The base motor of a small robot drives its gear through a toothed belt, and its mount has to let us tension that belt.

Datum: the motor shaft at the motor's face, x toward the gear axis, 70 away. The motor hangs below. Its face is 60 square, with a 50 pilot and four clearance holes for M5 on a 70 circle; the screws come up from the motor's side. Above are four posts, 16 across, at x −10 and 12, y ±45, each taking an M5 screw. The motor must move 1.5 mm either way along x.

The gear's pulley, 67 across, turns 14 above the motor's face, and a cable sleeve through it, 34 across, ends 9 above that face. The base's wall is 108 from the gear axis. A cable bracket hangs below at x 51, y 0, on an M4 screw.

Peak motor torque is 3.8 N m at a pulley radius of 31.8. Quantity: 1,000 a year.

The belt pulls with 3.8 / 0.0318 = 120 N at peak, so the load is light and the threads decide the thickness. In 5 mm of S235 an M5 gets 5 / 0.8 = 6 turns, and the motor's screws need no nuts inside the closed base. The plate is laser cut, tapped and zinc plated.

A 50.2 hole takes the motor's pilot. The four post holes are slots 5.5 wide with 3 mm between end centres, along x, which is the ±1.5 mm asked for.

The outline is widest, 106, at the posts. Its rear corners are cut back and stay within 105 of the gear axis, so the plate clears the round wall even when slid outward.

A tongue 16 wide runs out to x 56 and carries the bracket's thread. It passes under the gear's pulley with 14 − 5 = 9 mm to spare, and under the sleeve with 4.

The model, in build123d:

```python
"""Axis 1 motor plate."""

import math
from collections import namedtuple
from build123d import *

CENTRE = (0, 0)
CLEAR = {3: 3.4, 4: 4.5, 5: 5.5, 6: 6.6, 8: 9, 10: 11, 12: 13.5}


def polar(radius, angle, about=CENTRE):
    return about[0] + radius * math.cos(math.radians(angle)), about[1] + radius * math.sin(math.radians(angle))


def bolt_circle(d, count, about=CENTRE):
    """Holes that straddle the centre lines."""
    return [polar(d / 2, (k + 0.5) * 360 / count, about) for k in range(count)]


def corners(u0, u1, v0, v1):
    return [(u0, v0), (u1, v0), (u1, v1), (u0, v1)]


Motor = namedtuple("Motor", "watts torque frame length pilot pcd screw shaft shaft_length flange grams")
MOTOR_100 = Motor(100, 0.32, 40, 92, 30, 46, 4, 8, 25, 6, 650)
MOTOR_150 = Motor(150, 0.48, 40, 104, 30, 46, 4, 8, 25, 6, 750)
MOTOR_400 = Motor(400, 1.27, 60, 118, 50, 70, 5, 14, 28, 7, 1600)
Plate = namedtuple("Plate", "motor thickness outline slots screw tapped", defaults=((),))
SLOT_TRAVEL = 3
PLATES = {
    1: Plate(MOTOR_400, 5, [(-31, -28), (-31, 28), (-18, 53), (20, 53), (31, 31), (31, 8), (56, 8), (56, -8), (31, -8), (31, -31), (20, -53), (-18, -53)], corners(-10, 12, -45, 45), 5, [(51, 0)]),
    3: Plate(MOTOR_400, 5, [(-31, -31), (-31, 31), (-23, 37), (-23, 49), (23, 49), (31, 31), (31, -31), (23, -49), (-23, -49), (-23, -37)], corners(-15, 15, -42, 42), 5),
    4: Plate(MOTOR_150, 4, [(-20, -20), (-20, 20), (-10, 39), (4, 39), (21, 21), (21, -21), (4, -39), (-10, -39)], [(-4, -32), (-4, 32)], 5),
    5: Plate(MOTOR_100, 4, [(-21, -26), (-21, 26), (-14, 35), (14, 35), (21, 26), (21, -26), (14, -35), (-14, -35)], corners(-8, 8, -29, 29), 4),
}
plate = PLATES[1]

with BuildPart() as piece:
    with BuildSketch() as blank:
        Polygon(*plate.outline, align=None)
        fillet(blank.vertices(), 2)
        Circle(plate.motor.pilot / 2 + 0.1, mode=Mode.SUBTRACT)
        with Locations(bolt_circle(plate.motor.pcd, 4)):
            Circle(plate.motor.screw / 2, mode=Mode.SUBTRACT)
        for at in plate.tapped:
            with Locations(at):
                Circle(2, mode=Mode.SUBTRACT)
        with Locations(plate.slots):
            SlotCenterToCenter(SLOT_TRAVEL, CLEAR[plate.screw], mode=Mode.SUBTRACT)
    extrude(amount=plate.thickness, dir=(0, 0, 1))

result = piece.part
```
